This is the moving part of a small slide: it joins a ball nut, a guide block and the customer's load. Datum: the guide block's top face and centre; front is the free end.

- Block: 17 mm wide, four M2 threads 12 mm across by 8 along, 2.5 mm deep.
- Ball nut: axis 7 mm up. The flange, 3 mm thick and 14 mm high, bears 12.25 mm ahead of centre. Behind it is a 10 mm body, 9 mm long. Four 2.9 mm holes on a 15 mm circle, 30° from horizontal. The 5 mm screw runs through.
- Load plate: four M2 screws, 12 × 15 mm, 4 mm of thread. The plate must pass over fixed parts at the front that reach 14 mm up. A fixed bracket at the rear reaches 17 mm up and, with the slide at home, stands 13.75 mm behind centre.
- Sensor flag, right side: two M2 screws 5.7 mm up, 7.75 and 0.25 mm ahead of centre, reaching 3.2 mm in.

Thrust is 52.5 N, payload 3.3 kg. The nut must be free to centre itself by 0.1 mm. Up to 26 mm long and 22 mm wide. Yearly need: 500.

Three screw patterns and the nut compete for a block about 20 mm wide. I mill it from 6061-T6, 20 × 24.5 × 14.3 mm, and anodise it. The height puts the load face 0.3 mm over the fixed parts at the front. The rear bracket stands 2.7 mm above the load face, so the plate must end short of it.

The nut's seat is 10.2 mm across and 9.5 mm deep, so the nut floats 0.1 mm each way until its flange is tightened. A 6 mm bore clears the screw behind it.

The block's screws go in first, down 12.5 mm counterbores that leave 1.8 mm of grip. M2 × 4 screws then take 2.2 mm of the block's thread, and their heads lie beside and below the nut.

The upper flange holes run toward the front load threads. I drill them flat-bottomed and only 3.4 mm deep, which leaves 0.35 mm between them. The upper screws therefore hold in about 2 mm of thread and need a limited torque. The lower pair has 3.7 mm of thread.

The model, in CadQuery:

```python
"""Carriage."""

from math import cos, radians, sin, tan
import cadquery as cq

WIDTH = 20
AXIS_Z = 20
EDGE = 0.2  # edge break
LEAD_IN = 0.3
PITCH = {2: 0.4, 2.5: 0.45}
CLEARANCE = {2: 2.2, 2.5: 2.9}
DRILL_POINT, FLAT_POINT = 140, 180
BASE_T = 5
GUIDE_H = 8
BLOCK_HOLES = (12, 8)
M2_CBORE = 4
CARRIAGE_FRONT, CARRIAGE_L = 102, 24.5
CARRIAGE_H = 14.3  # a load plate passes 0.3 over the fixed parts at the front and the nut's flange
CARRIAGE_Z = BASE_T + GUIDE_H
CARRIAGE_Y = CARRIAGE_FRONT + CARRIAGE_L / 2
CARRIAGE_AXIS = AXIS_Z - CARRIAGE_Z
CARRIAGE_BORE, NUT_SEAT_DEPTH = 6, 9.5
BLOCK_SCREW_GRIP = 1.8  # the block screws' heads lie below the nut's body, and their key passes beside it
BLOCK_CBORE_DEPTH = CARRIAGE_H - BLOCK_SCREW_GRIP
LOAD_HOLES = (12, 15)
LOAD_TAP = (2, 4, 4.8)
LOWER_NUT_TAP = (2.5, 3.7, 4.4)
UPPER_NUT_TAP = (2.5, 2.7, 3.4)  # flat-bottomed, so that they end short of the load holes
NUT_D = 10
NUT_SEAT_D = NUT_D + 0.2  # the nut centres on the screw before its flange is tightened
NUT_PCD, NUT_HOLE_ANGLE = 15, 30
NUT_HOLES = (NUT_PCD * cos(radians(NUT_HOLE_ANGLE)), NUT_PCD * sin(radians(NUT_HOLE_ANGLE)))
LOWER_NUT_HOLES, UPPER_NUT_HOLES = [[(side * NUT_HOLES[0] / 2, row * NUT_HOLES[1] / 2) for side in (-1, 1)] for row in (-1, 1)]
SIDE_TAP = (2, 3.8, 4.4)
FLAG_Y = 104
FLAG_Z = 14
FLAG_HOLES = [(2.5, 4.7), (10, 4.7)]


def tapped_hole(d, thread, drilled, angle=DRILL_POINT):
    """The room of a blind tapped hole that runs down from z = 0."""
    core = (d - PITCH[d]) / 2
    point = core * tan(radians(90 - angle / 2))
    profile = [(0, 0), (d / 2, 0), (d / 2, -thread), (core, -thread), (core, -drilled), (0, -drilled - point)]
    return cq.Workplane("XZ").polyline(profile).close().revolve(360, (0, 0, 0), (0, 1, 0))


front = cq.Workplane("XZ", origin=(0, -CARRIAGE_L / 2, CARRIAGE_AXIS))
top = cq.Workplane("XY", origin=(0, 0, CARRIAGE_H))
right = cq.Workplane("YZ", origin=(WIDTH / 2, FLAG_Y - CARRIAGE_Y, FLAG_Z - CARRIAGE_Z))

carriage = (
    cq.Workplane("XY")
    .box(WIDTH, CARRIAGE_L, CARRIAGE_H, centered=(True, True, False))
    .edges("not (|Y and <Z)")
    .chamfer(EDGE)
    # for the 0502 ball nut
    .faces("<Y")
    .workplane(origin=(0, 0, CARRIAGE_AXIS))
    .cboreHole(CARRIAGE_BORE, NUT_SEAT_D, NUT_SEAT_DEPTH)
    .faces("<Y")
    .edges("%CIRCLE")
    .chamfer(LEAD_IN)
    # the MGN7C block's pattern
    .faces(">Z")
    .workplane(origin=(0, 0, CARRIAGE_H))
    .rarray(*BLOCK_HOLES, 2, 2)
    .cboreHole(CLEARANCE[2], M2_CBORE, BLOCK_CBORE_DEPTH)
)

carriage = (
    carriage
    .cut(front.pushPoints(LOWER_NUT_HOLES).eachpoint(tapped_hole(*LOWER_NUT_TAP, FLAT_POINT), True))
    .cut(front.pushPoints(UPPER_NUT_HOLES).eachpoint(tapped_hole(*UPPER_NUT_TAP, FLAT_POINT), True))
    .cut(top.rarray(*LOAD_HOLES, 2, 2).eachpoint(tapped_hole(*LOAD_TAP), True))
    .cut(right.pushPoints(FLAG_HOLES).eachpoint(tapped_hole(*SIDE_TAP), True))
)

result = carriage
```
